A 3.175 mm tube passes through the floor of a port in a solvent bottle's cap, and this small part has to seal both the tube and the port, and hold the tube against a 10 N tug. Heights are from the port's flat floor, which has a 3.3 mm hole; the port's plain bore is 5.5 mm. A nut comes down from above. Its tip has a conical mouth, 4.1 mm wide, narrowing to 3.3 over 3.2 mm.

Finger-tight, the nut's tip is 2.0 mm above the floor. It may go down to 1.2 mm, where it must meet something solid, so that the tube isn't crushed. Before tightening, the tube must slide through freely. Vapour and splashes of water, ethanol, methanol and acetonitrile reach the part, at up to 0.3 bar and 40 °C. Quantity: 15,000 a year.

Two seals are wanted, so there are two shapes: a flat foot for the floor and a thin nose for the tube.

The foot is 5.1 across, 0.2 a side clear of the port, and 1.2 high, so it is also the nut's stop. The nose tapers from 4.1 to 3.9 and ends at 4.4. With the nut finger-tight, the cone there measures 3.5, so the nose is closed by 0.4; at the stop it is 0.6. The tube must slide freely until the nut is tightened, and tube and moulding can each be out by 0.05. A 3.2 bore would leave only 0.025 across, so the bore is 3.3, which leaves 0.125, and 0.025 at worst. Of the finger-tight 0.4, the first 0.125 takes up this gap and the other 0.275 squeezes the tube. A nose wall of only 0.3 closes under finger torque.

PP stands these solvents and fills that thin wall in the mould. The gate sits on a flat cut 0.3 into the foot's edge, which keeps its vestige off the port's wall. The sealing ring on the floor is 0.9 wide, and 0.6 at the flat. The 10 N hold is to be tested.

The model, in build123d:

```python
"""Ferrule."""

from build123d import *

NOSE_L = 2  # height of the finger-tight nut's tip above the port's floor
CONE_MOUTH = 4.1
FERRULE_D, FERRULE_NOSE, FERRULE_CONE_L, TAKE_UP = 5.1, 3.9, 2.4, 0.8
FERRULE_BORE = 3.3  # a 3.175 tube slides through, even with tube and moulding each 0.05 out
FOOT_H, FERRULE_H = NOSE_L - TAKE_UP, NOSE_L + FERRULE_CONE_L
GATE_FLAT_X = FERRULE_D / 2 - 0.3  # a flat on the foot keeps the gate's vestige off the port's wall


def section(points, rounds=()):
    """Half section of a round piece from (radius, height) corners; rounds are (corner, fillet radius)."""
    with BuildSketch(Plane.XZ) as half:
        with BuildLine():
            Polyline(*points, close=True)
        make_face()
        for corner, radius in rounds:
            fillet(half.vertices().sort_by_distance((*corner, 0))[0], radius)
    return half.sketch


bore = FERRULE_BORE
height = FERRULE_H

with BuildPart() as ferrule:
    revolve(section([(bore / 2, 0), (FERRULE_D / 2, 0), (FERRULE_D / 2, FOOT_H), (CONE_MOUTH / 2, FOOT_H),
                     (FERRULE_NOSE / 2, height), (bore / 2, height)]), Axis.Z)
    split(bisect_by=Plane.YZ.offset(GATE_FLAT_X), keep=Keep.BOTTOM)

result = ferrule.part
```
